A robot's removable face closes an opening in its thin formed shell. Design what holds it. Heights are from the ground, x from the centre line.

The opening is 222 wide from z 262 to 306 and 244 wide above, flaring toward z 482. The 3 mm shell is crowned and has a seam at x = 0 below the opening. Leave 2 mm behind it for adhesive, and as much up to the camera hood's foot at z 484.5 and down to the under-tray's edge at z 224. Tapping screws of 2.2 also hold the shell to your part at (±117.5, 300). The face, about 0.7 kg, is held by M3 screws from outside at (±111, 322) and (±118, 468), and comes off often. Round each screw the face has a pad of 7.5, which ends 15.5 behind the shell's front at z 380; it stands on your part and sets the seal's squeeze. Its 3 mm foam seal is squeezed to 2 against your part, 8 behind the shell's outside.

Sensors on the face's back reach x ±98 and down to z 268.5; its screen reaches up to z 458. From z 295 up, a stiffening rib beside and over the screen reaches x ±99.5 and z 472.5. A release cord is tied off at x = 0, z 478. Rain hits the joint. 150 a year.

The part must follow a crowned shell and carry a landing, threads and a tie-off point at once. PA12 powder printing makes that in one piece without tools.

A lap 12 wide runs down both sides of the opening and under it, 5.5 thick and 2 behind the shell, for the adhesive. Inside the opening only a 2.5 landing remains, 8 behind the outside, where the seal presses. The hole through it is 202 wide, from z 267.5 to 474, so sensors, screen and rib pass, the rib with 1.5 to spare.

Printed threads would wear out on a face that comes off often, so bosses of 12 take M3 metal inserts, 5 long. A strap 44 wide runs down behind the shell's seam and ties its two sides together. A small lug with a 2.5 hole holds the cord, within reach once the face is off.

CAD program (CadQuery, mm):

```python
"""Face surround."""

import math
from functools import cache
from itertools import accumulate, pairwise
import cadquery as cq

PILOT = {2.2: 1.7, 2.9: 2.3, 3.9: 3.1}  # for thread-forming screws
INSERT_D, INSERT_L = 4, 5  # heat-set inserts M3
SKIN_ROWS = [  # level outlines: z, half width, front, rear, corner radius
    (166, 104, -186, 166, 20),
    (173, 128, -211, 194, 30),
    (200, 145, -230, 214, 32),
    (225, 153, -238, 227, 32),
    (255, 158, -242, 237, 32),
    (300, 161, -240, 243, 32),
    (380, 161, -240, 243, 32),
    (450, 160, -240, 240, 32),
    (485, 158, -238, 236, 33),
    (510, 154, -229, 231, 35),
    (531, 146, -205, 223, 36),
    (541, 131, -168, 207, 34),
    (544, 104, -120, 178, 26),
]
SIDE_R, END_R, WIDEST_Y = 2500, 1300, 45  # crown of the sides and of the ends
WALL, BOND, BUTT, SEAM = 3, 2, 2, 1.5  # the shell; polyurethane in lapped and butted joints; open seams. Formed covers stray by up to 1.2 a side
LAP_OUT, LAP_IN = -WALL - BOND, -2 * WALL - BOND  # outer faces of the lap and of the landing, from the shell's outside
TRAY_TOP = 224
VISOR_Z = 483
FACE_HALF = 122
FACE_FLARE = 137
FACE_DEPTH = -196
STRIP_HALF = 111
STRIP_BOTTOM = 262
STRIP_EAR = 306
FACE_TOP = VISOR_Z + SEAM - BUTT
FACE_LAP = 12
SERVICE_HALF, SERVICE_Z, SURROUND_IN = 101, (267.5, 474), LAP_IN - 2.5  # the hole through the landing; the inner face of lap and landing
FACE_SCREWS = [(s * x, z) for s in (-1, 1) for x, z in ((111, 322), (118, 468))]
FACE_PAD_Y = -224.5
EAR_SCREW = (117.5, 300)  # x, z
SPINE_HALF = 22
LOCK_X = 0
CORD_LUG = (-223, 478)
CORD_HOLE = 2.5
X, Y, Z = cq.Vector(1, 0, 0), cq.Vector(0, 1, 0), cq.Vector(0, 0, 1)
SIDES = (-1, 1)


def front_block(u0, u1, v0, v1):
    """A block over a front view (x, z), as deep as the face's opening."""
    return cq.Workplane("XY").box(u1 - u0, FACE_DEPTH + 270, v1 - v0, centered=False).translate((u0, -270, v0))


def front_posts(spots, y, diameter, length):
    """Cylinders at spots (x, z), from y toward the front."""
    return cq.Workplane("XZ", origin=(0, y, 0)).pushPoints(spots).circle(diameter / 2).extrude(length)


SKIN_STEPS = [0, *accumulate(math.dist(a[:2], b[:2]) for a, b in pairwise(SKIN_ROWS))]


@cache
def skin_curves():
    """A fair curve (size, z) through each column of the rows."""
    def slope(column, row):
        return cq.Vector((SKIN_ROWS[row + 1][column] - SKIN_ROWS[row][column]) / (SKIN_STEPS[row + 1] - SKIN_STEPS[row]), 0, 0)
    return [
        cq.Edge.makeSpline([cq.Vector(row[k], row[0], 0) for row in SKIN_ROWS], tangents=[slope(k, 0), slope(k, -2)], parameters=SKIN_STEPS, scale=False)
        for k in (1, 2, 3, 4)
    ]


def skin_plan(step):
    """Ends and middles of the eight arcs of a level outline, each with its outward direction."""
    (half, z), (front, _), (rear, _), (radius, _) = (curve.positionAt(step, mode="parameter").toTuple()[:2] for curve in skin_curves())
    side = cq.Vector(half - SIDE_R, WIDEST_Y, z)

    def corner(end, way):
        span, toward = (end - side).Length, (end - side).normalized()
        reach = ((SIDE_R - radius) ** 2 - (END_R - radius) ** 2 + span**2) / (2 * span)
        centre = side + toward * reach + Z.cross(toward) * (way * math.sqrt((SIDE_R - radius) ** 2 - reach**2))
        first, last = (centre - end).normalized(), (centre - side).normalized()
        return [(centre + out * radius, out) for out in (first, (first + last).normalized(), last)]

    left = [
        *corner(cq.Vector(0, front + END_R, z), -1),
        (cq.Vector(half, WIDEST_Y, z), X),
        *reversed(corner(cq.Vector(0, rear - END_R, z), 1)),
    ]
    right = [tuple(cq.Vector(-v.x, v.y, v.z) for v in pair) for pair in reversed(left)]
    return [(cq.Vector(0, front, z), Y * -1), *left, (cq.Vector(0, rear, z), Y), *right]


def arcs_through(points):
    return cq.Wire.assembleEdges([cq.Edge.makeThreePointArc(points[k - 1], points[k], points[k + 1]) for k in range(0, len(points), 2)])


@cache
def skin(offset=0):
    """The body as one solid, grown or shrunk square to its surface."""
    rings = []
    for angle in range(0, 181, 10):  # sections lie closest at floor and roof
        step = SKIN_STEPS[-1] * (1 - math.cos(math.radians(angle))) / 2
        plans = zip(skin_plan(step), skin_plan(step + 1e-4), skin_plan(step - 1e-4))
        rings.append(arcs_through([spot + Z.cross(out).cross(above - below).normalized() * offset for (spot, out), (above, _), (below, _) in plans]))
    return cq.Solid.makeLoft(rings)


def on_nose(x, z, offset=0):
    """A point on the skin's front, and the outward normal there."""
    ray = cq.Edge.makeLine(cq.Vector(x, -300, z), cq.Vector(x, 0, z)).intersect(skin())
    spot = min((vertex.Center() for vertex in ray.Vertices()), key=lambda point: point.y)
    normal = skin().facesIntersectedByLine((x, -300, z), (0, 1, 0))[0].normalAt(spot)
    return spot + normal * offset, normal


def face_cut(grow=0):
    """The opening for face and sensor strip."""
    strip, half, flare = STRIP_HALF + grow, FACE_HALF + grow, FACE_FLARE + grow
    corners = [
        (strip, STRIP_BOTTOM - grow),
        (strip, STRIP_EAR - grow / 3),
        (half, 324 - grow / 3),
        (half, 462 - grow / 3),
        (flare + 10, VISOR_Z + 14 - grow / 3),
        (flare + 10, 570),
    ]
    return (
        cq.Workplane("XZ", origin=(0, FACE_DEPTH, 0))
        .polyline(corners + [(-x, z) for x, z in reversed(corners)])
        .close()
        .extrude(FACE_DEPTH + 270)
        .edges("|Y and <Z")
        .fillet(16 + grow)
        .edges("|Y")
        .filter(lambda edge: abs(abs(edge.Center().x) - half) < 0.01)
        .fillet(40)
    )


# The lap round the face's opening, with a strap down the shell's front seam
reach = (
    face_cut(FACE_LAP)
    .union(front_block(-SPINE_HALF, SPINE_HALF, TRAY_TOP + BUTT, STRIP_BOTTOM))
    .intersect(front_block(-200, 200, 0, FACE_TOP))
)

lug_y, lug_z = CORD_LUG
lug = (  # for the release cord
    cq.Workplane("XY")
    .box(4, lug_y + 3.5 + 240, 7, centered=(True, False, True))
    .edges("|X")
    .fillet(3)
    .translate((LOCK_X, -240, lug_z))
)
bosses = front_posts(FACE_SCREWS, FACE_PAD_Y + INSERT_L + 3, 12, 20)
room = cq.Workplane(obj=skin(SURROUND_IN)).cut(bosses).cut(lug)

recess = face_cut().cut(skin(LAP_IN))  # takes the face and its seal
service = front_block(-SERVICE_HALF, SERVICE_HALF, *SERVICE_Z).edges("|Y").fillet(5)

# Bonded behind the shell. The face is screwed to it from outside.
surround = (
    cq.Workplane(obj=skin(LAP_OUT))
    .intersect(reach)
    .cut(room)
    .cut(recess)
    .cut(service)
    .cut(front_posts(FACE_SCREWS, FACE_PAD_Y, 8.8, 10))
    .cut(front_posts(FACE_SCREWS, FACE_PAD_Y, INSERT_D, -(INSERT_L + 1.5)))
    .cut(cq.Workplane("YZ", origin=(LOCK_X - 3, 0, 0)).pushPoints([CORD_LUG]).circle(CORD_HOLE / 2).extrude(6))
)
for side in SIDES:
    spot, normal = on_nose(side * EAR_SCREW[0], EAR_SCREW[1], 1)
    surround = surround.cut(cq.Solid.makeCylinder(PILOT[2.2] / 2, 13, spot, normal * -1))

result = surround
```
